Two rings, one jammed against the other, lock a threaded steel rod end in a push rod at whatever angle it is set.

The thread is M30 × 1.5. The first ring bears on the push rod's front face, which is 45 mm across. Together they have 20 mm of thread, measured from that face. When the actuator opens, both rings travel back into a fixed 47 mm bore, so nothing may stand out beyond the rod. They are tightened from the side, as the parts in front leave no room for a socket.

The joint pushes with 5000 N and reverses at every weld. Water and spatter are about. Make 600 a year, two for each gun.

Each ring gets half of the available thread, 10 mm. The outside is 44.9 mm, just under the rod, which leaves about 1 mm all round in the 47 mm bore.

For tightening from the side there are two radial holes, 4 mm across and 4 mm deep, on opposite sides. They take a hook spanner and add nothing to the diameter. About 2 mm of metal remains between the tip of each hole and the thread.

If the first ring took the whole 5000 N, its face would see about 7 MPa, so strength does not decide the material. Brass does not rust and does not seize on a steel thread. It is turned from tube, and both ends are chamfered so that the ring starts easily and enters the bore without catching.

The part in OpenSCAD (millimetres):

```openscad
// Lock ring.

$fn = 192;

SIDES = [-1, 1];  // toward -Y and +Y
ROD_D = 45;
END_M = 30;
RING_T = 10;
HOLE_D = 4;
HOLE_DEPTH = 4;

// A diameter with both ends chamfered; a negative c suits a bore.
function barrel(d, z0, z1, c) = [
    [d / 2 - c, z0],
    [d / 2, z0 + abs(c)],
    [d / 2, z1 - abs(c)],
    [d / 2 - c, z1]
];

function reversed(points) = [for (i = [len(points) - 1 : -1 : 0]) points[i]];

// Revolves a turned profile about Z; both lists are [radius, z] with z rising.
module spin(outside, inside) {
    rotate_extrude()
        polygon(concat(outside, reversed(inside)));
}

// A blind hole with a drill point, going up from its mouth at the origin.
module drilled(d, depth) {
    rotate_extrude()
        polygon([[0, 0], [d / 2, 0], [d / 2, depth], [0, depth + 0.3 * d]]);
}

difference() {
    spin(barrel(ROD_D - 0.1, 0, RING_T, 0.4), barrel(END_M, 0, RING_T, -0.3));

    // for a hook spanner
    for (s = SIDES)
        translate([0, s * ROD_D / 2, RING_T / 2])
            rotate([s * 90, 0, 0])
                drilled(HOLE_D, HOLE_DEPTH);
}
```
